In a servo's gear train this wheel takes torque from a small pinion at 4:1 and passes it to a larger pinion on its own axis: 0.73 N m at stall, a quarter of that for long periods. The driving pinion has 12 teeth, module 0.3, 20 degrees, shift +0.4, 4.4 mm over the tips, at 9.0 mm centres. The larger pinion has 14 teeth, module 0.4, shift +0.3; above its shoulder they continue, turned down to 6.0 mm across, for 2.3 mm, and the wheel must be fixed there for good. From that shoulder, the driving pinion's teeth run from 0.55 mm below to 2.85 above, another gear's face lies 0.6 mm below and a bearing 2.6 mm above; the stack floats 0.2 mm. A shaft limits the radius to 7.65 mm, and two screw bosses in the case limit it to 7.56. The train is greased. We need 20,000 a year.

Four to one on 12 teeth gives 48 teeth of module 0.3. They are shifted -0.4, against the pinion's +0.4, which keeps the 9.0 mm centres. Over the tips the wheel is 14.75 mm, 0.28 mm short of the shaft beside it and 0.18 short of the screw bosses.

A face of 2.2 mm leaves 0.4 mm under the bearing. The lasting tooth force is 0.18 / 0.0072 = 25 N, which makes about 950 MPa of contact stress on that face. Tempered steel pits above some 750, so the wheel is 16MnCr5, case-hardened.

It is a disc turned from bar, broached, then hobbed on that hole so the teeth run true to it. The hole copies the pinion's 14 teeth at 5.98 mm across. The flanks carry the torque, so 0.02 mm of press is enough to hold the wheel on. Inside, the hole stops at 5.3 mm, clear of the pinion's roots. The rim and the hole's mouths are broken by 0.1 mm.

The model, in build123d:

```python
"""Third wheel."""

import math
from collections import namedtuple
from build123d import *

Gear = namedtuple("Gear", "module teeth shift tip_d face backlash")  # backlash: its teeth are this much thin
PRESSURE_ANGLE = 20
THIRD_WHEEL = Gear(0.3, 48, -0.4, 14.75, 2.2, 0.025)
THIRD_PINION = Gear(0.4, 14, 0.3, 6.6, 4.4, 0.015)
Stub = namedtuple("Stub", "d pilot")  # a pinion's shortened teeth, which are pressed into the broached hole of its wheel
LARGE_STUB = Stub(6.0, 5.3)
STUB_PRESS = 0.02
BREAK = 0.1


def polar(r, angle):
    return r * math.cos(angle), r * math.sin(angle)


def half_section(points, y=0.0):
    """A section of (radius, z) points, to be revolved about the upright axis at y."""
    with BuildSketch(Plane((0, y, 0), x_dir=(1, 0, 0), z_dir=(0, -1, 0))) as section:
        Polygon(*points, align=None)
    return section.sketch


def half_tooth(gear, r):
    """Half the angle that a tooth takes up at radius r."""
    angle, pitch_r = math.radians(PRESSURE_ANGLE), gear.module * gear.teeth / 2
    roll = math.acos(min(pitch_r * math.cos(angle) / r, 1))
    thick = gear.module * (math.pi / 2 + 2 * gear.shift * math.tan(angle)) - gear.backlash
    return thick / (2 * pitch_r) + math.tan(angle) - angle - math.tan(roll) + roll


def toothed_outline(gear):
    """Involute teeth with round roots, a little longer than their blank."""
    pitch_r, step = gear.module * gear.teeth / 2, 2 * math.pi / gear.teeth
    root_r, tip_r = pitch_r - gear.module * (1.25 - gear.shift), gear.tip_d / 2 + 0.01
    foot_r = max(pitch_r * math.cos(math.radians(PRESSURE_ANGLE)), root_r + gear.module / 4)
    radii = (foot_r, (foot_r + tip_r) / 2, tip_r)
    with BuildSketch() as outline:
        with BuildLine():
            arcs = []
            for k in range(gear.teeth):
                rising = [polar(r, k * step - half_tooth(gear, r)) for r in radii]
                falling = [polar(r, k * step + half_tooth(gear, r)) for r in radii[::-1]]
                tip = [rising[-1], polar(tip_r, k * step), falling[0]]
                root = [falling[-1], polar(root_r, (k + 0.5) * step), polar(foot_r, (k + 1) * step - half_tooth(gear, foot_r))]
                arcs += [Edge.make_three_point_arc(*points) for points in (rising, tip, falling, root)]
            add(arcs)
        make_face()
    return outline.sketch


def stub_hole(pinion, stub):
    """Corners of the broach that cuts a wheel's hole for the stub of its pinion."""
    inner, outer = stub.pilot / 2, (stub.d - STUB_PRESS) / 2
    flank = [(r, half_tooth(pinion, r)) for r in (inner, (inner + outer) / 2, outer)]
    tooth = [(r, -half) for r, half in flank] + [(outer, 0)] + flank[::-1] + [(inner, math.pi / pinion.teeth)]
    return [polar(r, 2 * math.pi * k / pinion.teeth + turn) for k in range(pinion.teeth) for r, turn in tooth]


def bored(outside, bore, mouth=BREAK):
    """A turned section: an outside contour from z = 0 up, closed by a bore with chamfered mouths."""
    top, r = outside[-1][1], bore / 2
    return outside + [(r + mouth, top), (r, top - mouth), (r, mouth), (r + mouth, 0)]


def chamfered(d, length, chamfer=BREAK):
    return [(d / 2 - chamfer, 0), (d / 2, chamfer), (d / 2, length - chamfer), (d / 2 - chamfer, length)]


def hobbed(gear, section):
    """A turned blank with the gear's teeth cut along it."""
    with BuildPart() as part:
        revolve(half_section(section), Axis.Z)
        extrude(toothed_outline(gear), max(z for _, z in section), dir=(0, 0, 1), mode=Mode.INTERSECT)
    return part.part


wheel = THIRD_WHEEL
section = bored(chamfered(THIRD_WHEEL.tip_d, THIRD_WHEEL.face), LARGE_STUB.pilot)
pinion = THIRD_PINION
stub = LARGE_STUB

with BuildPart() as part:
    add(hobbed(wheel, section))
    with BuildSketch():
        Polygon(*stub_hole(pinion, stub), align=None)
    extrude(amount=max(z for _, z in section), mode=Mode.SUBTRACT)

result = part.part
```
